A robot's base has a connector box with an upper opening for the encoders' backup battery. This part closes the opening and carries the battery and its circuit board, so that both come out with it.

Positions are from the opening's centre, seen from outside.
- Opening: 200 × 62 mm, corners of radius 15, in a flat cast face.
- Four M6 threads in that face at (±113, ±34).
- A 2 mm rubber gasket lies between; the joint must keep IP54.
- Another plate's edge runs 47 mm below the centre. The face ends 130 mm to each side.
- Above the middle of the opening, a pin's upright socket, 25 mm across, lies 12.5 mm behind the face. Its floor is 39 mm above the centre.
- Board: 96 × 44 mm, on four 10 mm standoffs with M3 studs, 86 × 34 apart.
- Battery pack: 45 g, foot 62 × 16 mm, body 36 × 56, two M3 screws 52 apart.
- Both must pass through the opening.
- 400 a year.

The cover has to press a gasket evenly and hold two light items, so a flat plate is enough. It is laser-cut from 4 mm mild steel and painted. That thickness also gives an M3 thread eight turns, so the standoffs and the pack screw straight into the plate, without nuts or weld studs.

The outline is 244 × 90 mm with corners of radius 8. Its lower edge, 45 below the centre, stays 2 mm from the neighbouring plate. Four 6.6 mm holes match the box's threads and lie 13 mm outside the ends of the opening, over the gasket. Alone they would be too few for IP54: on the long sides they stand 226 mm apart, and a 4 mm plate on solid rubber spreads a screw's pressure only some 50 mm, so the gasket would get less than a tenth of it at mid-length. Four more 6.6 mm holes therefore lie at (±38, ±38), and no point of the long sides is more than 38 mm from a screw. A single screw in the middle would leave 56 mm, and the upper one's thread would break into the pin's socket. The box's designer is asked for four more M6 threads at these points, 14 mm deep, and the gasket's designer for the same 6.6 mm holes.

The board is centred 35 mm left of the middle and the pack 58 mm right. The board then spans −83 to 13 and the pack's foot 27 to 89: 14 mm apart, and both inside the opening's ±100. The six M3 threads are drilled and tapped in a jig after cutting. They run through to the outside within the gasket's ring, so the standoffs and the pack's screws go in with thread sealant.

The model, in CadQuery:

```python
"""Battery cover. It comes off with the battery and its board, on a slack lead, and leaves the plate below in place.
The origin is on its inner face, at the opening's centre; z points outward."""

import cadquery as cq

CLEAR = {3: 3.4, 4: 4.5, 5: 5.5, 6: 6.6, 8: 9, 10: 11, 12: 13.5, 16: 17.5, 20: 22}


def corners(a, b):
    return [(a, b), (-a, b), (-a, -b), (a, -b)]


BATTERY_COVER_SIZE = (244, 90)
BATTERY_COVER_SCREWS = corners(113, 34) + corners(38, 38)  # the inner four press the gasket along its long sides

PANEL_THICK = 4
BOARD_AT = (-35, 0)
BOARD_SCREWS = corners(43, 17)
BATTERY_AT, BATTERY_SCREWS = (58, 0), [(-26, 0), (26, 0)]


def shifted(points, at):
    return [(at[0] + x, at[1] + y) for x, y in points]


result = (
    cq.Workplane("XY")
    .box(*BATTERY_COVER_SIZE, PANEL_THICK, centered=(True, True, False))
    .edges("|Z")
    .fillet(8)
    # screw holes
    .faces(">Z")
    .workplane(origin=(0, 0, PANEL_THICK))
    .pushPoints(BATTERY_COVER_SCREWS)
    .hole(CLEAR[6])
    # standoffs and battery
    .faces(">Z")
    .workplane(origin=(0, 0, PANEL_THICK))
    .pushPoints(shifted(BOARD_SCREWS, BOARD_AT) + shifted(BATTERY_SCREWS, BATTERY_AT))
    .hole(3)
)
```
